The user turns a coffee grinder's wheel by this handle, which must spin freely so that it doesn't rub the palm. It runs on a fixed steel pin of 12 mm diameter, between a flat boss 20 mm across on the wheel and the pin's 17 mm head; the two faces are 77 mm apart. The hand pushes sideways with up to 43 N. At the bottom of each turn the pin's axis passes 58 mm above the grinder's base, which reaches about 22 mm out from the boss, and the fingers must clear it. Hands may be damp, and the air is humid at times. 1,500 a year.

Beech is hard, close-grained and pleasant to hold. The handle is turned on the lathe with the grain along its axis, then varnished.

The bore is 12.5 mm, so there is 0.5 mm of play on the pin. Wood swells, and a close fit would seize in a damp kitchen; the price is a slight rattle. The length is 76 mm, which leaves 1 mm of end play. The load is light: 43 / (12 × 76) = 0.05 MPa on the bore.

The shape follows the hand. A 28 mm collar keeps the fingers off the wheel. Next to it a neck of about 20 mm gives them the most room just where the base passes below, and still has 3.7 mm of wood round the bore. The body then swells to about 36 mm for the palm. The outer end is rounded, but keeps a flat as wide as the pin's head.

CAD program (FreeCAD, mm):

```python
"""Grip."""

import math

import FreeCAD as App
import Part
from FreeCAD import Vector

GRIP_L = 76
GRIP_BORE = 12.5
GRIP = [(GRIP_BORE / 2, 0), (14, 0, 3), (14, 8, 3), (9.5, 13, 5), (18.5, 52, 40), (15, GRIP_L, 7), (GRIP_BORE / 2, GRIP_L)]


def outline(points):
    """A face through points, whose third number rounds that corner."""
    corners = [Vector(p[0], 0, p[1]) for p in points]
    bends = []
    for i, corner in enumerate(corners):
        if len(points[i]) == 3:
            radius = points[i][2]
            back = (corners[i - 1] - corner).normalize()
            ahead = (corners[(i + 1) % len(corners)] - corner).normalize()
            half = back.getAngle(ahead) / 2
            start = corner + back * (radius / math.tan(half))
            middle = corner + (back + ahead).normalize() * (radius / math.sin(half) - radius)
            end = corner + ahead * (radius / math.tan(half))
            bends.append((start, middle, end))
        else:
            bends.append((corner,))
    edges = []
    for i, bend in enumerate(bends):
        edges.append(Part.LineSegment(bends[i - 1][-1], bend[0]).toShape())
        if len(bend) == 3:
            edges.append(Part.Arc(*bend).toShape())
    return Part.Face(Part.Wire(edges))


points = GRIP

result = outline(points).revolve(Vector(0, 0, 0), Vector(0, 0, 1), 360)
Part.show(result)
```
